The customer plugs in at the side of a machine arm. A bracket has to hold two connectors there. The datum is the first of two M4 threads in the arm's upright face, with x running along the arm.

- M4 threads at x = 0 and 12 mm, level. The arm's lower edge is 17 mm below them.
- Connectors: M12 × 1 thread, 15 mm long, with a 14 mm hexagon flange behind the panel and a 14 mm nut in front.
- Cable connectors have a nib 2.7 mm wide that reaches 7.3 mm from their centre and 2.5 mm into the panel. It must stop them from turning. An air union without a nib uses the same kind of place.
- Leads arrive from +x; the customer's plugs come from -x.
- Only hand forces act. Indoors, with copper dust.
- 120 a year.

The connectors face along the arm while the screws go into its side, so the bracket is an angle: one laser-cut piece of S235, bent once and powder coated.

It is 3 mm thick, which takes the full 2.5 mm of the nib and leaves the nut a clear face. Each hole is Ø12.3 with a 3 mm wide notch reaching 7.6 mm from its centre. The notch holds the nib while the nut is tightened.

The holes are 20 mm apart, so 14 mm nuts, 16.2 mm over their corners, clear each other by 3.8 mm. They stand 18.5 mm out from the arm and 26 and 46 mm below the screws, where a hand reaches past the arm.

The screw tab begins beyond the bend, so the bend ends at a free edge and does not tear.

CAD program (CadQuery, mm):

```python
"""Socket bracket. Holds the leads' moulded plugs and the air union, at which the customer connects.

x = 0 is the panel's front face, on which the nuts bear, so the brief's datum, the first M4 thread, lies at x = 13. y = 0 is the arm's face, z = 0 the screws.
"""

import cadquery as cq

CLEAR = {2: 2.4, 3: 3.4, 4: 4.5, 5: 5.5, 6: 6.6, 8: 9}  # ISO 273 medium

BRACKET_SCREWS = (13, 25)
BRACKET_T, BRACKET_L, BRACKET_OUT, BRACKET_TAB, BRACKET_WEB = 3, 31, 28, 7, 18
BRACKET_TOP, BRACKET_FLANGE_TOP, BRACKET_BOTTOM = 6, -15, -55
SOCKET_Y = 18.5
SOCKET_Z = (-26, -46)
SOCKET_HOLE_D = 12.3
SOCKET_NOTCH = (3, 7.6)  # width and reach of the notch that keeps a plug from turning


def socket_holes():
    holes = (
        cq.Workplane("YZ")
        .pushPoints([(SOCKET_Y, z) for z in SOCKET_Z])
        .circle(SOCKET_HOLE_D / 2)
        .extrude(BRACKET_T)
    )
    notches = (
        cq.Workplane("YZ")
        .pushPoints([(SOCKET_Y, z + SOCKET_NOTCH[1] / 2) for z in SOCKET_Z])
        .rect(*SOCKET_NOTCH)
        .extrude(BRACKET_T)
    )
    return holes.union(notches)


middle = (BRACKET_FLANGE_TOP + BRACKET_BOTTOM) / 2
angle = (
    cq.Workplane("XY", origin=(0, 0, BRACKET_BOTTOM))
    .polyline([
        (0, 0), (BRACKET_WEB, 0), (BRACKET_WEB, BRACKET_T),
        (BRACKET_T, BRACKET_T), (BRACKET_T, BRACKET_OUT), (0, BRACKET_OUT),
    ])
    .close()
    .extrude(BRACKET_FLANGE_TOP - BRACKET_BOTTOM)
    .edges(cq.selectors.NearestToPointSelector((BRACKET_T, BRACKET_T, middle)))
    .fillet(BRACKET_T)
    .edges(cq.selectors.NearestToPointSelector((0, 0, middle)))
    .fillet(2 * BRACKET_T)
)

tab = cq.Workplane("XY", origin=(BRACKET_TAB, 0, BRACKET_FLANGE_TOP)).box(
    BRACKET_L - BRACKET_TAB, BRACKET_T, BRACKET_TOP - BRACKET_FLANGE_TOP, centered=False
)

screw_holes = (
    cq.Workplane("XZ")
    .pushPoints([(x, 0) for x in BRACKET_SCREWS])
    .circle(CLEAR[4] / 2)
    .extrude(-BRACKET_T)
)

result = angle.union(tab).cut(socket_holes()).cut(screw_holes)
```
